- Clamps the alignment table of a screen printer. An air cylinder under the fixed deck pulls this part down onto a lip that belongs to the table.
- Datum: the end face of the cylinder's rod when locked. The rod is 16 mm in diameter and hollow. An M8 stud comes up through it to 16 mm above the datum and draws the part against this face.
- Lip: top face 9 mm above the datum, round a 50 mm hole. The recess above it is 96 mm wide, with its ceiling 26 mm above the datum.
- From the locked position the rod can rise 3 mm to release the table, and has 2 mm of stroke in reserve downward.
- Released, the table shifts up to 10 mm each way in both directions without touching the part. It must lock anywhere in that range.
- Pull at 6 bar: 1056 mm² x 0.6 N/mm² = 634 N.
- Indoors, dry. Two per machine, 600 a year.

The part has to catch the lip wherever the table stands, yet leave it free to move. I turn it in one piece from free-cutting steel, a disc on a neck, and zinc-plate it.

The neck is 16 mm in diameter, like the rod, and 9 mm long, so the disc meets the lip with the 2 mm of stroke still in hand. A neck more than 2 mm longer would let the piston bottom first, and nothing would clamp.

The table's largest shift is diagonal, 14.1 mm. The neck has 17 mm of room all round in the hole, and the 64 mm disc has 16 mm in the recess.

Centred, the disc bears on 6.5 mm of the lip all round. At full diagonal shift the hole shows past one side of the disc, but the two edges cross 20 mm beyond the disc's centre. The pull stays within the span of the contact, and the disc cannot tip.

At 8 mm thick, the disc still has 6 mm above it when raised. The M8 thread runs right through, so the stud engages over 16 mm.

CAD program (FreeCAD, mm):

```python
"""Lock disc."""

import FreeCAD as App
import Part
from FreeCAD import Vector

DECK_Z = 820
DECK_T = 5
UNDER_DECK = DECK_Z - DECK_T
SHEET = 1.5
TABLE_Z = 881.5
TABLE_PLATE_T = 10
CORE_T = 20
TABLE_UNDER = TABLE_Z - SHEET - CORE_T - TABLE_PLATE_T
KEEPER_H = 22
KEEPER_LIP = 5
LOCK_STROKE = 5
LOCK_LIFT = 3
LOCK_DISC_T = 8
ROD_OUT = 7
LOCK_ROD_Z = UNDER_DECK + ROD_OUT + LOCK_STROKE - LOCK_LIFT
LOCK_NECK = TABLE_UNDER - KEEPER_H + KEEPER_LIP - LOCK_ROD_Z


def turned(*corners):
    """A body of revolution about z, through corners (diameter, z)."""
    points = [Vector(d / 2, 0, z) for d, z in corners]
    profile = Part.Face(Part.makePolygon(points + points[:1]))
    return profile.revolve(Vector(0, 0, 0), Vector(0, 0, 1), 360)


under, top = LOCK_NECK, LOCK_NECK + LOCK_DISC_T
disc = turned((8, 0), (16, 0), (16, under), (63, under), (64, under + 0.5), (64, top - 0.5), (63, top), (8, top))

result = disc
Part.show(result)
```
